To swing a robot hand's thumb, a gearmotor drives a right-hand, 17-tooth bronze wheel of module 0.8 and 20° pressure angle through this worm, at a ratio of 17 and a centre distance of 10 mm; a load on the thumb must not drive it back, counting on friction of 0.15 in mesh and bearings. From the gearhead's face, a tang 0.96 mm thick reaches to 2.4 mm, a bronze ring of 3 mm bore, screwed in until the end play is right and locked there, ends at 5.48 mm, the wheel's middle lies at 12.5 mm, and a flanged bronze bush for a 2.5 mm journal begins at 15.92 mm. The worm goes in from the motor's end, through a bore of 8.5 mm, and at peak it sees 132 N along its axis, either way, and 177 N mm at up to 283 rpm. One is needed per hand, 200 a year.

A ratio of 17 on 17 teeth means a single start. The wheel's pitch radius is 6.8 mm, so 3.2 mm is left for the worm: 6.4 mm pitch diameter and a lead angle of 7.1°. That is below the friction angle of 8.5°, and rubbing at the shoulders adds to the hold.

The crests measure 8.0 mm and pass the 8.5 mm bore. The thread is 6 mm long, centred on the wheel.

Thrust comes from both sides, so the shaft has two shoulders, at 5.5 and 15.9 mm, which run against ring and bush with 0.02 mm of play at each. Between them and the thread the neck is 4.3 mm, slightly under the thread's root, so the cutter runs out freely.

The steel slides on bronze under load, so I take 16MnCr5, turn it, case-harden it and grind the journals to 2.97 and 2.48 mm. A 1 mm slot, 1.6 mm deep, takes the tang and leaves the gearhead free of thrust.

The model, in build123d:

```python
"""Worm."""

import math
from build123d import *

X = Vector(1, 0, 0)
PIN_D = 2.5
TANG = 1
JOURNAL_D = 3
BLOCK_FACE = 12.5
MODULE = 0.8
WORM_D = 6.4
WORM_HALF = 3
WORM_LEAD = math.pi * MODULE
WORM_SHOULDERS = (5.5, 15.9)  # from the gearhead's face; they bear on the thrust ring and on the bush


def upward(edges):
    face = Face(Wire(edges))
    return face if face.normal_at().Z > 0 else -face


def outline(corners):
    """A face through corners (u, v), or (u, v, radius) where the corner is rounded."""
    spots, runs = [Vector(c[0], c[1]) for c in corners], []
    for k, corner in enumerate(corners):
        here = spots[k]
        back, on = (spots[k - 1] - here).normalized(), (spots[(k + 1) % len(spots)] - here).normalized()
        if len(corner) == 2:
            runs.append([here])
            continue
        radius, half = corner[2], math.acos(back.dot(on)) / 2
        reach, bulge = radius / math.tan(half), radius / math.sin(half) - radius
        runs.append([here + back * reach, here + (back + on).normalized() * bulge, here + on * reach])
    return joined(runs)


def joined(runs):
    arcs = [Edge.make_three_point_arc(*run) for run in runs if len(run) == 3]
    return upward(arcs + [Edge.make_line(a[-1], b[0]) for a, b in zip(runs, runs[1:] + runs[:1]) if (a[-1] - b[0]).length > 1e-5])


def across(profile, width, x=0, mode=Mode.ADD):
    """Extrudes a side profile (y, z) along X, centred on x."""
    return extrude(Plane.YZ.offset(x - width / 2) * profile, width, X, mode=mode)


def window(u0, v0, u1, v1, *radius):
    return outline([(u0, v0, *radius), (u1, v0, *radius), (u1, v1, *radius), (u0, v1, *radius)])


def turned(profile, mode=Mode.ADD):
    """Revolves a half section (radius, z) about Z."""
    return revolve(Plane.XZ * outline(profile), Axis.Z, mode=mode)


COUPLING_Z = 1
COUPLING_SLOT = 1.6
JOURNAL = [(JOURNAL_D / 2 - 0.2, COUPLING_Z), (JOURNAL_D / 2 - 0.015, COUPLING_Z + 0.2)]
WORM_TIP, WORM_ROOT = WORM_D / 2 + MODULE, WORM_D / 2 - 1.25 * MODULE
WORM_NECK, WORM_END = WORM_ROOT - 0.05, WORM_SHOULDERS[1] + 2.2
WORM_BLANK = [*JOURNAL, (JOURNAL[1][0], WORM_SHOULDERS[0]), (WORM_NECK, WORM_SHOULDERS[0]), (WORM_NECK, BLOCK_FACE - WORM_HALF),
              (WORM_TIP, BLOCK_FACE - WORM_HALF), (WORM_TIP, BLOCK_FACE + WORM_HALF), (WORM_NECK, BLOCK_FACE + WORM_HALF),
              (WORM_NECK, WORM_SHOULDERS[1]), (PIN_D / 2 - 0.01, WORM_SHOULDERS[1]), (PIN_D / 2 - 0.01, WORM_END - 0.3), (PIN_D / 2 - 0.3, WORM_END)]

flank = lambda r: WORM_LEAD / 4 + (r - WORM_D / 2) * math.tan(math.radians(20))
gap = Plane.XZ * outline([(WORM_ROOT, -flank(WORM_ROOT)), (WORM_TIP + 0.2, -flank(WORM_TIP + 0.2)),
                          (WORM_TIP + 0.2, flank(WORM_TIP + 0.2)), (WORM_ROOT, flank(WORM_ROOT))])
one_turn = Solid.sweep(gap, Edge.make_helix(WORM_LEAD, WORM_LEAD, WORM_D / 2), is_frenet=True)
with BuildPart() as worm:
    turned([(0, COUPLING_Z), *WORM_BLANK, (0, WORM_BLANK[-1][1])])
    for k in range(-3, 4):
        add(Pos(0, 0, BLOCK_FACE + (k - 0.5) * WORM_LEAD) * one_turn, mode=Mode.SUBTRACT)
    across(window(-TANG / 2, 0, TANG / 2, COUPLING_Z + COUPLING_SLOT), 8, mode=Mode.SUBTRACT)

result = worm.part
```
